Each outer end of a pool robot's brush rollers needs a piece that closes the tube, carries it in a bearing and passes torque, 48,000 a year. Outward from the tube's end face: the tube has a 52 mm bore, is 56 outside and has a slot 6 wide and 8 deep, with a 61 mm mat over it notched alike; a plastic bush of 18.2 bore lies from 2.9 to 10.5, and at three of the four ends a wheel or gear with a hexagonal socket 10.3 across flats sits from 11 to 18.5, held by a 3.5 screw; inside the front rollers, a 12 mm rod ends at 5, and a foam float of 17 bore, 44 outside, is pushed over this piece's hub and starts 10.5 inward of the tube's end face. It turns wet at up to 60 rpm, with a peak of 2.3 N m on the rear roller and 3.6 N m on a front one that jams (the track drive's 5.9 N m x 19/31 teeth), and about 45 N across the bearing, and the roller must always fill with water.

Bearing, coupling and closure lie on one axis, so one acetal moulding does all three and slides well in a wet plastic bush.

The spigot enters the tube by 16, with 0.08 of interference at its root only, so it pushes in by hand tools. Torque doesn't rely on that fit: a key 5.8 wide engages both tube and mat. The flange, 64 across, covers the mat's end.

The journal is 18 across and ends in a shoulder at 11. From there a hexagon 10.1 across flats runs to 18.5. At peak, on a jammed front roller, it sees about 3,600 N mm / 194 mm³ = 19 MPa in torsion, half of the 37 MPa or so at which acetal yields in shear.

Inside, a hub 19 long guides the rod in a bore that narrows from 12.9 to 12.3. Six ribs tie it to the spigot, so both walls can stay thin; they end at 10, which leaves the hub's last 8.5 to carry the float. Six holes of 8 mm in the flange flood the tube, which keeps the robot's weight in water the same on every dive.

The part in build123d (millimetres):

```python
"""End plug. Its axis is z, which points outward; the tube's end face lies at z = 135.5."""

import math
from build123d import *

DRAFT = math.tan(math.radians(1))
FINE_DRAFT = math.tan(math.radians(0.6))  # bores, seats and ribs
THIN = 2.5  # flange, floor behind the shoulder, and the mat's thickness
THIN_R = 1.2
PILOT = {2.9: 2.2, 3.5: 2.7, 4.2: 3.2}  # holes for thread-forming screws
SLEEVE_OUT = 135.5
GEAR_IN, GEAR_FACE = 146.5, 8
TUBE_D, TUBE_WALL, KEY_W, KEY_L, PLUG_L, PLUG_HUB, PLUG_RIB = 56, 2, 6, 8, 16, 19, 10
ROD_D = 12
ROD_END = 140.5
JOURNAL_D = 18
HEX = 10


def polar(centre, radius, angle):
    return centre[0] + radius * math.cos(math.radians(angle)), centre[1] + radius * math.sin(math.radians(angle))


def bearing(a, b):
    return math.degrees(math.atan2(b[1] - a[1], b[0] - a[0]))


HEX_END = GEAR_IN + GEAR_FACE - 0.5


def turned(*profile):
    """A profile of (radius, z), revolved about z."""
    with BuildPart() as body:
        with BuildSketch(Plane.XZ):
            Polygon(*profile, align=None)
        revolve(axis=Axis.Z)
    return body.part


def cone(d, start, end, draft=DRAFT):
    """A round of diameter d at start, narrowing toward end by its draft."""
    return turned((0, start), (d / 2, start), (d / 2 - abs(end - start) * draft, end), (0, end))


def pilot(screw, mouth, end):
    """A blind hole for a thread-forming screw, with its lead-in."""
    way, r = math.copysign(1, end - mouth), PILOT[screw] / 2 + 0.05
    return turned((0, mouth - way), (r + 0.45, mouth - way), (r + 0.45, mouth), (r, mouth + way * 0.6), (r - abs(end - mouth) * FINE_DRAFT, end), (0, end))


def panel(x0, x1, y0, y1, r, z, slope=0.0):
    """A rectangle with corner radius r at height z, rising along x by slope."""
    with BuildSketch() as sketch:
        with Locations(((x0 + x1) / 2, (y0 + y1) / 2)):
            RectangleRounded(x1 - x0, y1 - y0, r) if r else Rectangle(x1 - x0, y1 - y0)
    return (Pos(0, 0, z) * Rot(0, -math.degrees(math.atan(slope)), 0) * sketch.sketch).wire()


def ruled(*sections):
    return Solid.make_loft(list(sections), ruled=True)


def block(x0, x1, y0, y1, start, end, r=0, draft=DRAFT):
    """A block of these sizes at start, narrowing toward end by its draft."""
    t = abs(end - start) * draft
    return ruled(panel(x0, x1, y0, y1, r, start), panel(x0 + t, x1 - t, y0 + t, y1 - t, r and r - t, end))


def rib(a, b, tip, root, thick=1.5):
    return Pos(*a) * Rot(0, 0, bearing(a, b)) * block(0, math.dist(a, b), -thick / 2, thick / 2, tip, root, draft=-FINE_DRAFT)


def hexagon(across, start, end, draft=FINE_DRAFT):
    ring = lambda flats, z: Wire.make_polygon([(*polar((0, 0), flats / math.sqrt(3), 60 * k), z) for k in range(6)])
    return ruled(ring(across, start), ring(across - 2 * draft * abs(end - start), end))


def rim_at(body, radius, z):
    """The circle of a turned body that has this radius and height."""
    return min(body.edges().filter_by(GeomType.CIRCLE), key=lambda e: math.hypot(e.radius - radius, e.arc_center.Z - z))


r, z, bore, journal = TUBE_D / 2 - TUBE_WALL, SLEEVE_OUT, ROD_D / 2 + 0.12, JOURNAL_D / 2
with BuildPart() as plug:
    add(turned((0, GEAR_IN), (journal - 0.6, GEAR_IN), (journal - 0.1, GEAR_IN - 0.6), (journal, z + THIN), (32, z + THIN), (32, z), (r + 0.04, z), (r + 0.04, z - 6), (r - 0.1, z - PLUG_L + 1), (r - 0.8, z - PLUG_L),
               (r - 2.2, z - PLUG_L), (r - 2.4, z), (bore + 2.8, z), (bore + 2.55, z - PLUG_HUB), (bore + 0.8, z - PLUG_HUB), (bore + 0.35, z - PLUG_HUB + 0.7), (bore, GEAR_IN - THIN), (3.7, GEAR_IN - THIN), (3.6, ROD_END + 0.3), (0, ROD_END + 0.3)))
    fillet([rim_at(plug, r - 2.4, z), rim_at(plug, bore + 2.8, z)], THIN_R)
    fillet(rim_at(plug, journal, z + THIN), 0.6)
    add(hexagon(HEX + 0.1, GEAR_IN, HEX_END))
    add(pilot(3.5, HEX_END, GEAR_IN - 3.3), mode=Mode.SUBTRACT)
    add(block(r - 1, TUBE_D / 2 + THIN, 0.1 - KEY_W / 2, KEY_W / 2 - 0.1, z + 1, z - KEY_L + KEY_W / 2, draft=FINE_DRAFT))  # key for tube and mat
    add(block(r - 0.3, TUBE_D / 2 + 0.6, -1.1, 1.1, z + THIN + 1, z - 3), mode=Mode.SUBTRACT)  # cores the key out
    with PolarLocations(0, 6, 30):
        add(rib((bore + 1.5, 0), (r - 1.5, 0), z - PLUG_RIB, z + 1, 1.3))
    with PolarLocations(18, 6):  # flood the tube, so that the robot's trim is always the same
        add(cone(8, z + THIN + 1, z - 1), mode=Mode.SUBTRACT)

result = plug.part
```
